- Hangs an electric pot magnet on a winch line and covers its top.
- Datum: the magnet's pole face, on its axis.
- Magnet: 25 mm across, 20 high, with an M4 thread in the middle of its top. Two 1.4 mm leads leave the top, 10 either side of the axis.
- Screw: M4 × 10 button head, ISO 7380, its head 7.6 across and 2.2 high. The magnet's thread is 10 deep.
- The pole face must touch flat steel first.
- Line: a 1 mm aramid cord on the axis, to be knotted to this piece. The leads hang beside it in slack loops and carry nothing.
- Load: 10.4 N in use; 35 N if the winch pulls up against something.
- Room: 34 across and 32 high, since the winch drum is close when the line is up.
- Heat: the magnet runs up to 30 K above air at 40 °C, in full sun.
- Two a year.

At 70 °C and in sun, PLA would soften. ASA keeps its shape to about 95 °C and stands ultraviolet light. For two a year I print it, mouth down, with support under the roof that sits on the magnet.

The skirt has a 25.4 mm bore and is 30 mm across. It ends 2 mm above the pole face, so the magnet touches first. The roof is 3 mm thick and held by the M4 screw, with a 3 mm hole for each lead.

The cord's pull goes through a neck over the screw. Its 8.2 mm bore lets the screw's head and key in. A 2 mm cross hole, 27 mm up, lies just above the head and takes the cord's knot. Above the hole, 2 mm of neck, about 2.2 mm thick, holds the cord on either side. If one side takes all 35 N, it shears 2 × 2 × 2.2 = 9 mm² at 4 MPa, which ASA bears. Its top lies 30 mm above the pole face.

The model, in CadQuery:

```python
"""Magnet hood."""

import cadquery as cq

FIT = 0.2
M4_HOLE = 4.5
MAGNET_D = 25
MAGNET_H = 20
HOOD_D, HOOD_T, HOOD_LIP, NECK_D, NECK_H, NECK_BORE = 30, 3, 2, (16, 12), 7, 8.2
EYELET_D, EYELET_H, HOOD_LEAD_R, HOOD_LEAD_HOLE = 2, 27, 10, 3


top = MAGNET_H + HOOD_T
hood = (
    cq.Workplane("XZ")
    .polyline([
        (MAGNET_D / 2 + FIT, HOOD_LIP),
        (HOOD_D / 2, HOOD_LIP),
        (HOOD_D / 2, top - 2),
        (HOOD_D / 2 - 2, top),
        (NECK_D[0] / 2, top),
        (NECK_D[1] / 2, top + NECK_H),
        (NECK_BORE / 2, top + NECK_H),
        (NECK_BORE / 2, top),
        (M4_HOLE / 2, top),
        (M4_HOLE / 2, MAGNET_H),
        (MAGNET_D / 2 + FIT, MAGNET_H),
    ])
    .close()
    .revolve(360, (0, 0, 0), (0, 1, 0))
)

eyelet = (
    cq.Workplane("XZ", origin=(0, 0, EYELET_H))
    .circle(EYELET_D / 2)
    .extrude(HOOD_D / 2, both=True)
)
hood = hood.cut(eyelet)  # for the cord's knot

lead_holes = (
    cq.Workplane("XY", origin=(0, 0, MAGNET_H))
    .pushPoints([(-HOOD_LEAD_R, 0), (HOOD_LEAD_R, 0)])
    .circle(HOOD_LEAD_HOLE / 2)
    .extrude(HOOD_T)
)
hood = hood.cut(lead_holes)

result = hood
```
